The rod joins an air cylinder's piston to its tooling plate. Datum: the piston's front face, z towards the plate.

- Piston: 8 mm bore, chamfered 0.3 mm at both mouths, from z = 0 to -10, clamped by a 1.6 mm washer and an M8 nut, 6.8 mm high, at 14 N m. The housing's floor is at z = -22.
- Plate: underside at z = 43.5, with an 11.6 mm socket 1 mm deep, chamfered 0.3 mm at its mouth. An M8 x 20 screw comes through it, head seated at z = 47.2, tightened to 15 N m.
- Retracted, a 12 mm bush covers z = 24.5 to 32 and a seal, 11.4 mm free inside, covers z = 32 to 37. The rod moves out 20 mm from there.

The seal is pushed over the plate end at assembly. The rod must be held from turning within the 6 mm below the plate. It carries 1.26 kN of thrust and 4 kN reversals at the stops. Humid workshop air. 10,000 a year.

The joint to the plate sets the material. 15 N m clamps with 9.4 kN on an end face of 38 mm²: 250 MPa. I use 420 stainless, bought tempered to a yield of 500 MPa, turned and then ground to 11.95 mm for 0.05 mm of play.

- **Plate end:** a counterbore, 8.4 x 6 mm, comes before the M8 thread. With 2.7 mm of plate it gives the screw 8.7 mm to stretch, so it keeps its clamp under the reversals.
- **Nose:** 15° down to 11.1 mm, smaller than the seal's free 11.4 mm, so it opens the lips.
- **Flats:** 10 mm apart and 4.5 mm long, of which 3.5 mm shows below the plate. 30° ramps lift the lips off them, and they end above the retracted seal.
- **Tail:** 20 mm long, 7.96 mm at the piston, with a 0.2 mm radius at the shoulder. That reaches 4.18 mm from the axis and stays inside the piston's chamfer, which ends at 4.3 mm; a 0.4 mm radius would meet the chamfer's edge 0.01 mm before the faces touch. The tail stands 1.6 mm past the nut and 2 mm short of the floor.

The model, in OpenSCAD:

```openscad
// Piston rod.

$fn = 96;

STROKE = 20;
CAP_T = 15;
PISTON_T = 15;  // over the buffers
BARREL_L = STROKE + PISTON_T;
YOKE_GAP = 6;
LEAD_IN = 0.3;
DRILL_POINT = 140;
YOKE_SCREW_HOLE_D = 8.4;
ROD_SOCKET_DEPTH = 1;
ROD_D = 12;
ROD_PLAY = 0.05;
NOSE_L = 1.6;  // leads the rod through its seal
NOSE_ANGLE = 15;
ROD_THREAD_D = 8;  // ISO 21287 rod end M8; the tail has the same thread
ROD_CORE_D = 6.8;
ROD_COUNTERBORE_DEPTH = 6;  // gives the yoke screw a length to stretch in
ROD_THREAD_DEPTH = 20;
ROD_HOLE_DEPTH = 23;
ROD_FLATS = 10;
ROD_FLATS_L = 4.5;
FLATS_RAMP_ANGLE = 30;  // lifts the seal's lips off the flats
PISTON_SEAT_D = ROD_THREAD_D - 0.04;
TAIL_L = 20;
TAIL_THREAD_L = 10.5;
TAIL_CHAMFER = 0.8;
SHOULDER_R = 0.2;  // stays inside the chamfer of the piston's bore
DISC_T = 5;
BODY_L = BARREL_L + 2 * CAP_T;
YOKE_Z = BODY_L + YOKE_GAP;
PISTON_Z = CAP_T + PISTON_T / 2;
ROD_L = YOKE_Z + ROD_SOCKET_DEPTH - PISTON_Z - DISC_T;
NOSE_D = ROD_D - ROD_PLAY - 2 * NOSE_L * tan(NOSE_ANGLE);
eps = 0.01;

// Length of a drill's point.
function point_length(d) = d / 2 / tan(DRILL_POINT / 2);

rod = (ROD_D - ROD_PLAY) / 2;
tail = ROD_THREAD_D / 2;
seat = PISTON_SEAT_D / 2;
thread_end = TAIL_THREAD_L - TAIL_L;
flat = ROD_FLATS / 2;
flats_end = ROD_L - ROD_FLATS_L;
ramp_end = flats_end - (ROD_D / 2 - flat) / tan(FLATS_RAMP_ANGLE);

module body() {
    shoulder = [for (a = [180:-15:90])
        [seat + SHOULDER_R + SHOULDER_R * cos(a), -SHOULDER_R + SHOULDER_R * sin(a)]];
    rotate_extrude()
        polygon(concat(
            [[0, -TAIL_L], [tail - TAIL_CHAMFER, -TAIL_L], [tail, TAIL_CHAMFER - TAIL_L],
             [tail, thread_end], [seat, thread_end + LEAD_IN]],
            shoulder,
            [[rod, 0], [rod, ROD_L - NOSE_L], [NOSE_D / 2, ROD_L], [0, ROD_L]]
        ));
}

// The stepped hole for the yoke screw, down from z = 0, with a drill's point.
module screw_hole() {
    rotate_extrude()
        polygon([
            [0, eps],
            [YOKE_SCREW_HOLE_D / 2, eps],
            [YOKE_SCREW_HOLE_D / 2, -ROD_COUNTERBORE_DEPTH],
            [ROD_THREAD_D / 2, -ROD_COUNTERBORE_DEPTH],
            [ROD_THREAD_D / 2, -ROD_THREAD_DEPTH],
            [ROD_CORE_D / 2, -ROD_THREAD_DEPTH],
            [ROD_CORE_D / 2, -ROD_HOLE_DEPTH],
            [0, -ROD_HOLE_DEPTH - point_length(ROD_CORE_D)]
        ]);
}

module flats() {
    for (side = [0, 1])
        mirror([0, side, 0])
            rotate([90, 0, 90])
                linear_extrude(ROD_D, center = true)
                    polygon([[ROD_D / 2, ramp_end], [ROD_D / 2, ROD_L + eps],
                             [flat, ROD_L + eps], [flat, flats_end]]);
}

difference() {
    body();
    translate([0, 0, ROD_L]) screw_hole();
    flats();
}
```
